- Job: the ground-level cross member of a picnic table's end frame. It joins two bench legs and carries the central post.
- Datum: mid-length, at ground level.
- Legs: plumb steel tubes, 40 mm wide, with inner faces 505 mm either side of the datum. Each has a 6 mm gas hole in that face, 40 mm up.
- Post: a steel tube, 70 mm along this member and 40 mm across it, standing on top at the middle with its foot 75 mm up.
- Foot plates: top faces 5 mm up, reaching 15 mm under each end.
- Load: 1,200 N down the post, applied 256 mm off its axis towards one leg.
- Weld gas from the legs must pass on into the post. No opening may face outside: the member lies in wet grass.
- Quantity: 400 a year.

The neighbours leave a space 1,010 mm long and 70 mm high, so the open questions are the section and the gas path. I take S235 tube, 70 x 40 x 3 mm, standing on edge. It matches the 40 mm width of the post and legs; the welds have to fill the gaps at the tubes' rounded corners.

Treated as a beam resting on its two ends, it sees 1,200 x 1,010 / 4 = 303 Nm from the weight. Half the post's 307 Nm tilting moment adds 154 Nm. Together they give about 47 MPa at the middle, with the vent hole deducted, against a yield of 235 MPa.

Both ends are sawn square, because the leg faces are plumb. The legs close them when welded. One 6 mm hole, drilled through the top wall at mid-length, leads gas into the post and is covered by it, so no hole faces the grass. Primer and powder coat go on after welding.

The model, in FreeCAD:

```python
"""Base. Cross member just clear of the ground, along y, between the feet of two legs.

The origin is at mid-length on the tube's centreline, 40 mm above the ground.
"""

import FreeCAD as App
import Part
from FreeCAD import Vector

BENCH_Y = 540  # middle of each bench, and of the feet under it
TUBE_D = 70
TUBE_W = 40
TUBE_R = 6
WALL = 3
VENT_D = 6
BASE_L = 2 * BENCH_Y - TUBE_D


def rounded_bar(width, height, length, radius):
    bar = Part.makeBox(
        width, length, height, Vector(-width / 2, -length / 2, -height / 2)
    )
    long_edges = [
        e for e in bar.Edges if abs(e.Vertexes[0].Y - e.Vertexes[1].Y) > length / 2
    ]
    return bar.makeFillet(radius, long_edges)


def tube(width, height, length):
    outer = rounded_bar(width, height, length, TUBE_R)
    inner = rounded_bar(width - 2 * WALL, height - 2 * WALL, length, TUBE_R - WALL)
    return outer.cut(inner)


base = tube(TUBE_W, TUBE_D, BASE_L)
vent = Part.makeCylinder(VENT_D / 2, TUBE_D)
base = base.cut(vent)  # vent into the post

result = base
Part.show(result)
```
